A bench taping machine stands on two cross members, one under each end of its base. This is the right one. Positions are from the base's right end and its centreline, in millimetres.
- It takes two bought levelling feet with M10 studs and pads 50 across, 25 from the end and 150 to either side.
- A 1.5 sheet floor lies on it, with no holes over the studs.
- On the floor, flush with the end, stands a cross plate 10 thick. Its M5 threads open downward, 5 from the end and 80 to either side.
- The machine and its reels weigh 36.5 kg. On an uneven bench two feet carry all of it, 180 N each.
- The base is 335 wide. Heads of cover screws hang below the floor from 63 inward.
- 120 a year, from a small machine shop.

The studs end under a closed floor, so all their thread has to lie within this bar. At 10 thick, S235 steel gives an M10 stud nearly one diameter of thread.

Bright flat bar of 50 × 10 already has the section. It is sawn to 330, drilled and tapped in a jig, and zinc plated. The width of 50 centres the feet, reaches the cross plate at the base's end and stops 13 short of the cover screws. The length leaves 15 beyond each stud and stays 2.5 inside the base on either side.

Two 5.5 holes pass the M5 screws up into the cross plate. Even if the plate bore only at these screws, a foot would bend the bar with 180 × 70 = 12,600 N mm. At the hole the section modulus is (50 − 5.5) × 10² / 6 = 742 mm³, so the stress is 17 MPa.

CAD program (OpenSCAD, mm):

```openscad
// Right foot bar. Origin in the middle of its underside, 25 in from the base's right end; +x points to that end, z up.

$fn = 96;

CLEAR_5 = 5.5;  // ISO 273 clearance hole
FOOT_SPAN = 300;
BAR_W = 50;
BAR_L = 330;
BAR_T = 10;
CROSS_T = 10;
CROSS_SCREW_Y = [-80, 80];
eps = 0.01;

// Plain through hole.
module drill(d, x, y) {
    translate([x, y, -eps])
        cylinder(d = d, h = BAR_T + 2 * eps);
}

difference() {
    translate([-BAR_W / 2, -BAR_L / 2, 0])
        cube([BAR_W, BAR_L, BAR_T]);

    for (y = [-FOOT_SPAN / 2, FOOT_SPAN / 2])
        drill(10, 0, y);

    for (y = CROSS_SCREW_Y)
        drill(CLEAR_5, (BAR_W - CROSS_T) / 2, y);
}
```
